Body that turns on a robot's base and carries its arm. Datum: base axis, base underside; x forward, y left, z up.

- J1 reducer: face z 275, 222 across, pilot 184 x 6, eight M8 at radius 101.
- Its gear: 171 across, z 288–302, greased. Cable tube: 60 across, to z 334.
- J1 motor: 108 from the axis at 118°, flange face z 335.
- J2 axis: x 150, z 450, along y. Reducer 160 across, face y −25, pilot 124 x 8, twelve M6 and two 6 mm dowels on 142. Motor face y 12.
- Both motors: 130 square, pilot 110, four M8 on 145.
- Base stop pin: 18 across, 22 with its rubber buffer, radius 121, front, z 215–255; lifts out 36 at zero.
- Arm stops: radius 110 from J2, at 214° and 256°.
- Torque: J1 1200 N m, J2 1300 N m; stop blow 20 kN.
- Motor cover plate at y 26; two lifting points.
- Also bolted on: cable box at x −94 and cable bracket at z 338, two M5 each; two M10 transport bolts at y −132.
- 3,000 a year.

This piece joins two drives at right angles and houses a gear room. That means hollow shapes, low weight and a few accurate faces, so I sand-cast it in A356 on cores, have it aged to T6 and mill it from five sides.

- The J1 reducer hangs under a round body. Its M8 screws go in from above, on seats at z 311.
- An upright wall carries J2. Reducer and motor sit on opposite sides of 37 mm of metal, each in its own bore on one axis. A 180 mm collar surrounds the reducer.
- The motor side of the wall is recessed between rim and motor seat to save weight.
- The stop lug hangs at the tail, opposite the pin at zero. It is 38 mm wide with a 19 mm web, and a flared buttress spreads the blow into the body.
- A pocket in the wall's foot gives room to lift the pin out. Bare, the pin passes; its rubber doesn't. That reaches in to radius 110, while the reducer's rim and the pocket's inner wall both stand at about 111. So 1.5 mm must be pared off the rubber's inward side, to radius 111.5; the lug's web never touches it there.
- Threaded pads at tail and wall top take M8 lifting eyes.

The part in CadQuery (millimetres):

```python
"""Turret."""

import math
import cadquery as cq

SHOULDER = (150, 450)  # J2 ahead of J1 and above the mounting face
STOCK = 2.5  # on cast faces that are machined
DRAFT = 1.5
LEAD_IN = 0.5
RING_LEAD_IN, RING_LEAD_ANGLE = 1.5, 30  # of a bore that takes an O-ring; the slimmest chamfer mill gives 30 degrees
PITCH = {3: 0.5, 4: 0.7, 5: 0.8, 6: 1, 8: 1.25, 10: 1.5, 12: 1.75, 16: 2}
CLEAR = {3: 3.4, 4: 4.5, 5: 5.5, 6: 6.6, 8: 9, 10: 11, 12: 13.5, 16: 18}
STOP_D = 22
STOP_SUNK = 7
MARK_WIDE, MARK_DEEP = 2, 2  # a pair of these slots lines up at the zero of each axis
CENTRE = (0, 0)
OVER, POINT = 2 * STOCK, math.tan(math.radians(20))  # a drill's run above the face, and the slope of its point


def polar(r, angle, about=CENTRE):
    return about[0] + r * math.cos(math.radians(angle)), about[1] + r * math.sin(math.radians(angle))


def circle_of(count, r, first=0, about=CENTRE):
    return [polar(r, first + k * 360 / count, about) for k in range(count)]


def grid(first, second):
    return [(a, b) for a in first for b in second]


def oblong(a0, b0, a1, b1, r=0):
    return [(a0, b0, r), (a1, b0, r), (a1, b1, r), (a0, b1, r)]


def square(side, r=0, about=CENTRE):
    return oblong(about[0] - side / 2, about[1] - side / 2, about[0] + side / 2, about[1] + side / 2, r)


def both_sides(half):
    """An outline from its half on the negative side of the second coordinate."""
    return half + [(a, -b, *r) for a, b, *r in reversed(half) if b]


def outward(face):
    return tuple(int(face[0][0] + "1") * (axis == face[0][1]) for axis in "XYZ")


def sunk(face, by):
    return face[0], face[1] - by * int(face[0][0] + "1")


def spot(face, at=CENTRE):
    (a, b), height = at, face[1]
    return {"X": (height, a, b), "Y": (a, height, b), "Z": (a, b, height)}[face[0][1]]


def on(face, at=CENTRE):
    """A place on a face, with z pointing out of it."""
    return cq.Location(cq.Plane(spot(face, at), (0, 1, 0) if face[0][1] == "X" else (1, 0, 0), outward(face)))


def level(axis, height):
    return cq.Workplane({"X": "YZ", "Y": "XZ", "Z": "XY"}[axis], origin=spot(("+" + axis, height)))


def corners(outline):
    """Each corner of an outline with its radius and the directions in and out."""
    points = [cq.Vector(*p[:2]) for p in outline]
    for k, p in enumerate(points):
        yield p, (*outline[k], 0)[2], (p - points[k - 1]).normalized(), (points[(k + 1) % len(points)] - p).normalized()


def profile(axis, height, outline):
    """A closed wire from corners (a, b) or (a, b, radius)."""
    path, end = level(axis, height), None
    for p, r, before, after in corners(outline):
        half = math.acos(max(-1, min(1, before.dot(after)))) / 2
        reach, leave = p - before * (r * math.tan(half)), p + after * (r * math.tan(half))
        if end is None:
            path = path.moveTo(reach.x, reach.y)
        elif (reach - end).Length > 1e-6:
            path = path.lineTo(reach.x, reach.y)
        if r:
            middle = p + (after - before).normalized() * (r * (1 / math.cos(half) - 1))
            path = path.threePointArc((middle.x, middle.y), (leave.x, leave.y))
        end = leave
    return path.close()


def inset(outline, by):
    """The outline moved inward all round."""
    hand = math.copysign(1, sum(a[0] * b[1] - a[1] * b[0] for a, b in zip(outline, outline[1:] + outline[:1])))
    moved = []
    for p, r, before, after in corners(outline):
        q = p + cq.Vector(0, 0, hand).cross(before + after) * (by / (1 + before.dot(after)))
        moved.append((q.x, q.y, r and max(r - by * math.copysign(1, hand * before.cross(after).z), 0.6)))
    return moved


def prism(axis, outline, start, end):
    return profile(axis, start, outline).extrude(start - end if axis == "Y" else end - start)


def lofted(axis, sections):
    return cq.Workplane(obj=cq.Solid.makeLoft([profile(axis, height, outline).val() for height, outline in sections], True))


def drafted(axis, outline, parting, *ends, draft=DRAFT, edge=0):
    """A body that has this outline at the parting and tapers to one end or two, with rounded end edges."""
    slope = math.tan(math.radians(draft))
    body = lofted(axis, [(h, inset(outline, abs(h - parting) * slope)) for h in sorted((parting, *ends))])
    if not edge:
        return body

    def at_end(e):
        heights = [p.toTuple()["XYZ".index(axis)] for p in e.positions([0, 0.5, 1])]
        return any(all(abs(height - h) < 1e-4 for height in heights) for h in ends)

    return body.edges().filter(at_end).fillet(edge)


def revolved(outline):
    return profile("Y", 0, outline).revolve(360, (0, 0, 0), (0, 1, 0))


def rod(d, start, end):
    return level("Z", start).circle(d / 2).extrude(end - start)


def at_each(face, spots, tool):
    return [tool.val().moved(on(face, at)) for at in spots]


def mouth(sealed):
    """Width and depth of a bore's chamfer."""
    return (RING_LEAD_IN * math.tan(math.radians(RING_LEAD_ANGLE)), RING_LEAD_IN) if sealed else (LEAD_IN, LEAD_IN)


def pocket(face, outline, height):  # the face is its floor
    return [prism(face[0][1], outline, face[1], sunk(face, -height)[1]).val()]


def slot(face, start, end):
    r = MARK_WIDE / 2
    outline = oblong(*[v - r for v in start], *[v + r for v in end], r)
    return [prism(face[0][1], outline, sunk(face, MARK_DEEP)[1], sunk(face, -1)[1]).val()]


def bore(face, at, steps, sealed=False):  # steps: (diameter, depth)
    wide, deep = mouth(sealed)
    r, tops = steps[0][0] / 2, [deep] + [depth for _, depth in steps]
    section = [(r + wide, 0.1), (r + wide, 0)] + [(d / 2, -z) for (d, depth), top in zip(steps, tops) for z in (top, depth)]
    return at_each(face, [at], revolved([(0, 0.1), *section, (0, -tops[-1])]))


def drilled(face, spots, d, depth, counterbore=None):
    r = d / 2
    section = [(r, OVER), (r, -depth), (0, -depth - r * POINT)]
    if counterbore:
        wide, deep = counterbore
        section[:1] = [(wide / 2, OVER), (wide / 2, -deep), (r, -deep)]
    return at_each(face, spots, revolved([(0, OVER), *section]))


def spotfaced(face, spots, d, height):  # the face is its floor
    return at_each(face, spots, rod(d, 0, height))


def tapped(face, spots, m, depth):
    r, core, deep = m / 2, (m - PITCH[m]) / 2, depth + 3 * PITCH[m]
    section = [(r, OVER), (r, -depth), (core, -depth), (core, -deep), (0, -deep - core * POINT)]
    return at_each(face, spots, revolved([(0, OVER), *section]))


def oil_ports(face, spots, height, depth=0, thread=11):
    """Seat and thread for seal bolts, and the way on from there to the gears."""
    way = drilled(face, spots, 5, depth) if depth else []
    return spotfaced(face, spots, 18, height) + tapped(face, spots, 8, thread) + way


def stop_seats(face, spots, depth):
    sockets = [tool for at in spots for tool in bore(face, at, [(STOP_D, STOP_SUNK)])]
    return sockets + tapped(sunk(face, STOP_SUNK), spots, 10, depth)


def machine(piece, cuts):
    """Cuts the features into the piece."""
    return piece.cut(cq.Workplane().newObject([tool for tools in cuts.values() for tool in tools]))


LARGE = {"pilot": 110, "pcd": 145}  # J1, J2
J2_REDUCER = {"case": 160, "pilot": 124, "case_r": 71, "wall": 37}
CASE_SCREWS = 12
PILOT_LENGTH = 8


def motor_holes(motor, about=CENTRE):
    return circle_of(4, motor["pcd"] / 2, 45, about)


def case_screws(unit, about=CENTRE):
    return circle_of(CASE_SCREWS, unit["case_r"], 0, about)


def case_dowels(unit, about=CENTRE):
    return circle_of(2, unit["case_r"], 180 / CASE_SCREWS, about)


BASE_H = 215
PIN_PROUD = 40
PIN_LEVER = 25
TURRET_FOOT, DISC_TOP, APRON_FOOT = ("-Z", 275), 326, 266
J1_PILOT = 184
GEAR_ROOM_TOP = 311
J1_CASE_BOLTS = [polar(101, a) for a in (32, 48, 68, 163, 202, 255, 281, 297)]
J1_BOLT_SEAT, STOP_LUG_FOOT, STOP_LUG_WEB, STOP_LUG_ROOF = 311, 236, 19, BASE_H + PIN_PROUD + 3
GEAR_MODULE, J1_PINION_TEETH, CENTRE_TEETH = 1.5, 32, 112
J1_MOTOR_ANGLE = 118
J1_MOTOR = polar(GEAR_MODULE * (J1_PINION_TEETH + CENTRE_TEETH) / 2, J1_MOTOR_ANGLE)
J1_MOTOR_FACE, HUMP_TOP, J1_SEAL_Z = ("+Z", 335), 358, 313
J2_CASE_FACE, J2_MOTOR_FACE, RIM_FACE = ("-Y", -25), ("+Y", 12), ("+Y", 26)
J2_BOLT_SINK = 18
WALL_CREST, J2_COLLAR_D, J2_COLLAR_END = 537, 180, -57
WALL = [(38, 279, 16), (170, 273, 30), (259, 385, 50), (259, 500, 50), (222, WALL_CREST, 50), (38, WALL_CREST, 90)]
WALL_RECESS = [(58, 352, 14), (204, 352, 20), (243, 394, 30), (243, 494, 30), (213, 524, 30), (58, 524, 56)]
BUFFER_PAD = [(30, 402, 22), (36, 310, 20), (150, 312, 26), (158, 400, 20), (70, 440, 20)]
BUFFER_SEAT, J2_BUFFERS = ("-Y", -36), [polar(110, a, SHOULDER) for a in (214, 256)]
RIM_SCREWS = [(48, 372), (48, 450), (232, 516), (250.5, 450)]
TAIL_TOP, TAIL_EYE, WALL_TOP, WALL_EYE = ("+Z", 328), (-135, 32), ("+Z", 552), (SHOULDER[0], 2)
SIDE_PAD, SIDE_BOLTS, SIDE_HOLE = ("-Y", -132), grid((-58, 46), (290,)), (-33, 279)
TAIL_REAR, FLANK = -147, SIDE_PAD[1] - 1.5
TURRET_PLAN = [(-120, 62, 70), (-131, 0, 70), (-114, -62, 70), (-83, -98, 22), (-79, FLANK, 12), (66, FLANK, 12), (80, -101, 34), (112, -62, 70),
               (133, 0, 70), (122, 62, 70), (88, 110, 70), (30, 134, 70), (-80, 112, 40)]
TURRET_ROWS = [(TURRET_FOOT[1] - STOCK, 7), (284, 0), (316, 1.5), (DISC_TOP + 3, 11)]  # height, and how far the plan is drawn in there
TURRET_CROWN = [(-140, 250), (-140, 302), (-112, DISC_TOP - 1.4, 26), (0, DISC_TOP + 1), (150, DISC_TOP - 2.2), (150, 250)]
BUTTRESS_ROWS = [(STOP_LUG_ROOF + 1, 18, -114), (272, 23, -114), (286, 38, -110), (304, 63, -100)]  # height, half the width, and the front
LUG_FACE, LUG_SCREWS = ("-X", -94), [(-3, 372), (5, 396)]
RIB_X, RIB_TOP = -70, ("+Z", 338)
RIB_SCREWS = grid((RIB_X,), (-38, -58))
J1_PORTS = [(("+Z", 323), [polar(79, 58)]), (("+Y", 160), [(J1_MOTOR[0], 321)])]
TURRET_CUTS = {
    "reducer face": pocket(TURRET_FOOT, square(225, 112.5), TURRET_FOOT[1] - APRON_FOOT + 3),
    "reducer pilot": bore(TURRET_FOOT, CENTRE, [(J1_PILOT, 7)], sealed=True),
    "zero mark": slot(("-Z", STOP_LUG_FOOT), (-148, 0), (-133, 0)),
    "seal seat": bore(("-Z", GEAR_ROOM_TOP), CENTRE, [(72, J1_SEAL_Z + 8 - GEAR_ROOM_TOP), (66, HUMP_TOP + 1 - GEAR_ROOM_TOP)]),
    "J1 motor face": pocket(J1_MOTOR_FACE, oblong(-124, 22, 21, 176, 10.5), 26),
    "J1 motor seat": bore(J1_MOTOR_FACE, J1_MOTOR, [(LARGE["pilot"], 6), (60, 50)]),
    "J1 motor screws": tapped(J1_MOTOR_FACE, motor_holes(LARGE, J1_MOTOR), 8, 16),
    "case bolts": drilled(("+Z", 340), J1_CASE_BOLTS, CLEAR[8], 66, (15, 340 - J1_BOLT_SEAT)),
    "tail pad": pocket(TAIL_TOP, oblong(-156, -78, -113, 22, 8.5), 16),
    "tail eye seat": spotfaced(TAIL_TOP, [TAIL_EYE], 22, 14),
    "tail holes": tapped(TAIL_TOP, [TAIL_EYE, (-128, 8), (-128, -36)], 8, 15),
    "bracket rib": pocket(RIB_TOP, oblong(RIB_X - 18, -90, RIB_X + 16, -22, 8.5), 8),
    "bracket screws": tapped(RIB_TOP, RIB_SCREWS, 5, 11),
    "eye pad": pocket(WALL_TOP, square(54, 7, WALL_EYE), 2 * STOCK),
    "eye bolt": tapped(WALL_TOP, [WALL_EYE], 8, 15),
    "J2 reducer face": pocket(J2_CASE_FACE, square(J2_REDUCER["case"] + 3, J2_REDUCER["case"] / 2 + 1.5, SHOULDER), J2_CASE_FACE[1] - J2_COLLAR_END + 1),
    "J2 reducer pilot": bore(J2_CASE_FACE, SHOULDER, [(J2_REDUCER["pilot"], PILOT_LENGTH + 2)], sealed=True),
    "J2 case dowels": drilled(J2_CASE_FACE, case_dowels(J2_REDUCER, SHOULDER), 6, 10),
    "buffer seats": spotfaced(BUFFER_SEAT, J2_BUFFERS, 32, 4),
    "stop seats": stop_seats(BUFFER_SEAT, J2_BUFFERS, 22),
    "fixture hole": tapped(sunk(BUFFER_SEAT, -STOCK), [(57, 408)], 6, 12),
    "rim": pocket(RIM_FACE, oblong(35.5, 331, 274, 568, 10.5), 2 * STOCK),
    "J2 motor face": pocket(J2_MOTOR_FACE, square(142, 20, SHOULDER), 15),
    "J2 motor seat": bore(J2_MOTOR_FACE, SHOULDER, [(LARGE["pilot"], 7)]),
    "J2 case screw seats": spotfaced(sunk(J2_MOTOR_FACE, J2_BOLT_SINK), case_screws(J2_REDUCER, SHOULDER), 12.5, RIM_FACE[1] + STOCK - J2_MOTOR_FACE[1] + J2_BOLT_SINK),
    "J2 case screws": drilled(sunk(J2_MOTOR_FACE, J2_BOLT_SINK), case_screws(J2_REDUCER, SHOULDER), CLEAR[6], J2_REDUCER["wall"] - J2_BOLT_SINK + 1),
    "J2 motor screws": tapped(J2_MOTOR_FACE, motor_holes(LARGE, SHOULDER), 8, 16),
    "cover plate screws": tapped(RIM_FACE, RIM_SCREWS, 5, 12),
    "transport bolt seats": spotfaced(SIDE_PAD, SIDE_BOLTS, 24, 6),
    "transport bolts": tapped(SIDE_PAD, SIDE_BOLTS, 10, 19),
    "equipment hole seat": spotfaced(SIDE_PAD, [SIDE_HOLE], 15, 8),
    "equipment hole": tapped(SIDE_PAD, [SIDE_HOLE], 8, 12),
    "cable box seat": pocket(LUG_FACE, oblong(-30, 354, 30, 420, 8.5), 2 * STOCK),
    "cable box screws": tapped(LUG_FACE, LUG_SCREWS, 5, 16),
    "grease inlet": oil_ports(*J1_PORTS[0], 8),
    "grease outlet": oil_ports(*J1_PORTS[1], 5, 38),
}
TURRET_TOOLING = {"tooling holes": drilled(("+Z", DISC_TOP), [(46, 110), (76, 94), (106, 54), (-68, -92), (28, -112)], 6, 56)}


def turret_casting():
    apron = drafted("Y", [(-79, 306, 8), (-79, 276, 8), (-56, APRON_FOOT - 2.6, 14), (-8, APRON_FOOT - 2.6, 14), (14, 273, 20), (66, 273, 8), (66, 306, 8)], 0, FLANK - 0.5, draft=1.1, edge=3)
    cove = prism("X", [(-30, 310), (-30, 356), (-37.5, 356), (-39, DISC_TOP - 0.5, 24), (-72, DISC_TOP - 2.5), (-72, 310)], 40, 125)
    pad = drafted("Y", [(-119, 341, 5), (-119, 312, 12), (-86, 277, 14), (-14, 277, 14), (19, 312, 12), (19, 341, 5)], 0, 163, draft=1.1)
    hump = revolved([(0, 315), (104, 315), (104, 321), (66, 329, 24), (57, HUMP_TOP - 3, 9), (0, HUMP_TOP + 0.5)])
    buttress = [(z, both_sides([(TAIL_REAR - 0.5, 0), (TAIL_REAR + half / 30, -half, 7), (front, -half, 7), (front + half / 30, 0)])) for z, half, front in BUTTRESS_ROWS]
    stop_lug = [(TAIL_REAR, STOP_LUG_FOOT, 4), (-135, STOP_LUG_FOOT, 4), (-135, STOP_LUG_ROOF, 3), (-113.5, STOP_LUG_ROOF, 4), (-113.5, 310, 4), (TAIL_REAR, 310, 4)]
    return (
        lofted("Z", [(z, inset(TURRET_PLAN, by)) for z, by in TURRET_ROWS])
        .intersect(prism("X", TURRET_CROWN, -160, 160))
        .union(apron.intersect(prism("Z", oblong(-90, -140, 90, -96), 250, 320)))  # carries the transport bolts
        .union(drafted("Y", WALL, 0, -23, draft=10, edge=9))
        .union(drafted("Y", WALL, 0, RIM_FACE[1] + STOCK))
        .cut(drafted("Y", WALL_RECESS, 30, J2_MOTOR_FACE[1] + STOCK, draft=5, edge=3))
        .union(drafted("Y", square(J2_COLLAR_D, J2_COLLAR_D / 2, SHOULDER), 0, J2_COLLAR_END, 8, draft=2.5, edge=3))  # collar round the J2 reducer
        .union(drafted("Y", BUFFER_PAD, 0, BUFFER_SEAT[1] - STOCK, 8, draft=8, edge=5))
        .union(cove.intersect(revolved([(0, 312), (118, 312), (116, 324, 10), (84, 360), (0, 360)])))  # cove between wall and disc
        .union(pad.intersect(prism("X", [(-5, 270), (128, 270), (162, 312, 8), (162, 350), (-5, 350)], -130, 30)))  # J1 motor pad
        .union(hump.intersect(prism("Y", square(240, 0, (0, 330)), -120, 25)))  # round the cable tube
        .union(drafted("Y", oblong(TAIL_REAR - 1, 298, -110, TAIL_TOP[1] + 4, 7), 0, -68, 70, draft=1.1, edge=5))  # tail pad
        .union(lofted("Z", buttress))  # flares from the stop lug into the tail pad
        .union(drafted("Y", stop_lug, 0, -19, 19, edge=3))  # J1 stop lug
        .union(drafted("Y", oblong(-142, BASE_H + PIN_LEVER, -114, STOP_LUG_ROOF + 9, 3), 0, -STOP_LUG_WEB / 2, STOP_LUG_WEB / 2))  # its web meets the buffer
        .union(drafted("Y", oblong(LUG_FACE[1] - STOCK, 315, -81, 406, 4), 0, -13, 14, edge=2))  # post for the cable box
        .union(drafted("Y", oblong(RIB_X - 15, 312, RIB_X + 12, RIB_TOP[1] + 4, 5), 0, -72, edge=2))
        .union(drafted("Y", oblong(WALL_EYE[0] - 20, 528, WALL_EYE[0] + 20, WALL_TOP[1] + STOCK, 9), 0, -15, 19, edge=5))  # pad for the lifting eye
    )


def turret_rooms():
    reducer_room = rod(100, -J2_REDUCER["wall"] - 5, 5).union(rod(J2_REDUCER["case"] - 2, STOCK, J2_CASE_FACE[1] - J2_COLLAR_END + 3))
    return [drafted("Z", square(179, 89.5), 270, GEAR_ROOM_TOP, edge=3).union(rod(60, 300, HUMP_TOP + 4)),
            cq.Workplane(obj=reducer_room.val().moved(on(J2_CASE_FACE, SHOULDER))),
            drafted("Z", oblong(110.5, -12, 162, 15, 8), 270, 332, edge=4)]  # the last lightens the foot of the wall, and at J1 zero gives room to change the stop pin


turret = turret_casting()
for room in turret_rooms():
    turret = turret.cut(room)

result = machine(turret, {**TURRET_TOOLING, **TURRET_CUTS})
```
